A drive wheel of a small robotic mower turns on this part, which runs in two 12 × 28 × 8 mm ball bearings and takes its torque from a gearmotor without loading the motor's shaft sideways. Measured outward from the gearbox's face, whose shoulder ends at 2 mm, the motor's 8 mm shaft has a flat 3 mm from its axis between 3 and 14; the bearings, with inner rings 17.1 mm across, lie at 16 to 24 and 27 to 35; a seal's lip runs on 12 mm at 42; a nylon hub with a 12.1 mm bore and two flats 9.1 apart fills 45 to 59, followed by a 1.6 mm washer and an M8 lock nut 9.2 high, under a cap at 76. It carries 5 N m at peak and 220 N across its axis at 59 mm, in wet grass, and 60,000 are needed a year.

Wet grass and a running seal call for stainless steel; 303 turns and broaches well. It is turned from bar, then milled and broached.

A 16 mm collar fills the space before the first bearing. It leaves 4 mm of wall round the D-shaped bore and bears on the inner ring only. A circlip in a groove at 35 mm bears on the second inner ring, so the spindle can't slide either way. Bending there is 220 × 24 / 149 = 35 MPa.

The D has 0.08 mm of play, so the motor's shaft floats. It is 12 mm deep, over a 6 mm pilot that goes 16 mm deeper, to 31 mm, for the broach's chips. The broach cuts about 215 mm³ of steel: a pilot only 4 mm deeper than the D would hold 113, and these 16 mm hold 450. Bending at the pilot's end is 220 × 28 / 159 = 39 MPa, and the groove's section stays solid.

Two flats, 9 mm apart, start at 45 mm and drive the hub; the shoulders they leave stop it. The 12 mm part ends at 58.9, so the washer squeezes the nylon by 0.1 mm and then lands on steel. The M8 thread ends at 71, just past the nut.

The model, in build123d:

```python
"""Spindle."""

import math
from build123d import *

SIDES = (-1, 1)  # left, right
WHEEL_Y = 124
HUB_FLOOR = 18
HUB_END = 4
MOTOR_Y = 83
SHAFT_D = 8
SHAFT_FLAT = 3
SPINDLE_D, SPINDLE_FLATS, SPINDLE_THREAD = 12, 9, 8
BEARING_W = 8
BEARINGS_Z = (16, 27)


def oblong(x0, x1, y0, y1, r=0):
    return [(x0, y0, r), (x1, y0, r), (x1, y1, r), (x0, y1, r)]


def outline(corners, z=0, inset=0):
    """A level face through corners (u, v) or (u, v, radius), set in by inset."""
    points = [Vector(c[0], c[1], z) for c in corners]
    hand = math.copysign(1, sum(a.cross(b).Z for a, b in zip(points, points[1:] + points[:1])))
    runs = []
    for k, corner in enumerate(corners):
        come, go = (points[k] - points[k - 1]).normalized(), (points[(k + 1) % len(points)] - points[k]).normalized()
        turn = math.atan2(come.cross(go).Z, come.dot(go))
        left = Vector(-(come + go).Y, (come + go).X, 0).normalized()
        at = points[k] + left * (hand * inset / math.cos(turn / 2))
        if len(corner) > 2 and corner[2]:
            r = max(corner[2] - inset * hand * math.copysign(1, turn), 0.3)
            reach = r * abs(math.tan(turn / 2))
            runs.append((at - come * reach, at + left * math.copysign(r / math.cos(turn / 2) - r, turn), at + go * reach))
        else:
            runs.append((at,))
    edges = []
    for run, onward in zip(runs, runs[1:] + runs[:1]):
        edges += ([Edge.make_three_point_arc(*run)] if len(run) > 1 else []) + [Edge.make_line(run[-1], onward[0])]
    return Face(Wire(edges))


def prism(corners, z0, z1, inset=0):
    return Solid.extrude(outline(corners, z0, inset), (0, 0, z1 - z0))


def pin(x, y, z0, z1, d):
    return Solid.make_cylinder(d / 2, abs(z1 - z0), Plane((x, y, min(z0, z1))))


def section(corners):
    """A face on the xz plane through (radius, z), to revolve."""
    return Plane.XZ * outline(corners)


def flatted(d, flat, z0, z1, both=False):
    """A round with a flat toward +x, or with two."""
    return pin(0, 0, z0, z1, d) & prism(oblong(-flat if both else -d, flat, -d, d), z0, z1)


SPINDLE_Z = (3, WHEEL_Y - MOTOR_Y + HUB_END, WHEEL_Y - MOTOR_Y + HUB_FLOOR - 0.1, WHEEL_Y - MOTOR_Y + HUB_FLOOR + 12)  # collar, flats, thread, end
SPINDLE_COLLAR, CLIP_GROOVE = 16, (11.5, BEARINGS_Z[1] + BEARING_W, 1.1)  # DIN 471
SPINDLE_BORE, SPINDLE_PILOT, SPINDLE_PLAY, SPINDLE_MOUTH = 12, (6, 28), 0.08, 8.8  # the D in which the gearmotor's shaft floats; its pilot goes deeper, for the broach's chips

(start, flats, thread, end), r, (groove, at, wide), t = SPINDLE_Z, SPINDLE_D / 2, CLIP_GROOVE, SPINDLE_THREAD / 2
bore, depth = SPINDLE_PILOT
outside = [(SPINDLE_COLLAR / 2 - 0.4, start), (SPINDLE_COLLAR / 2, start + 0.4), (SPINDLE_COLLAR / 2, BEARINGS_Z[0]), (r, BEARINGS_Z[0]), (r, at), (groove / 2, at), (groove / 2, at + wide), (r, at + wide), (r, thread - 1.5), (r - 0.6, thread)]
outside += [(t - 0.9, thread), (t - 0.9, thread + 2), (t, thread + 2), (t, end - 1), (t - 1, end), (0, end)]
with BuildPart() as spindle:
    revolve(section([(0, start + depth), (bore / 2, start + depth), (bore / 2, start + (SPINDLE_MOUTH - bore) / 2), (SPINDLE_MOUTH / 2, start), *outside]), Axis.Z)
    add([prism(oblong(*sorted((side * SPINDLE_FLATS / 2, side * 9)), -9, 9), flats, end) for side in SIDES], mode=Mode.SUBTRACT)
    add(flatted(SHAFT_D + SPINDLE_PLAY, SHAFT_FLAT + SPINDLE_PLAY / 2, start, start + SPINDLE_BORE), mode=Mode.SUBTRACT)

result = spindle.part
```
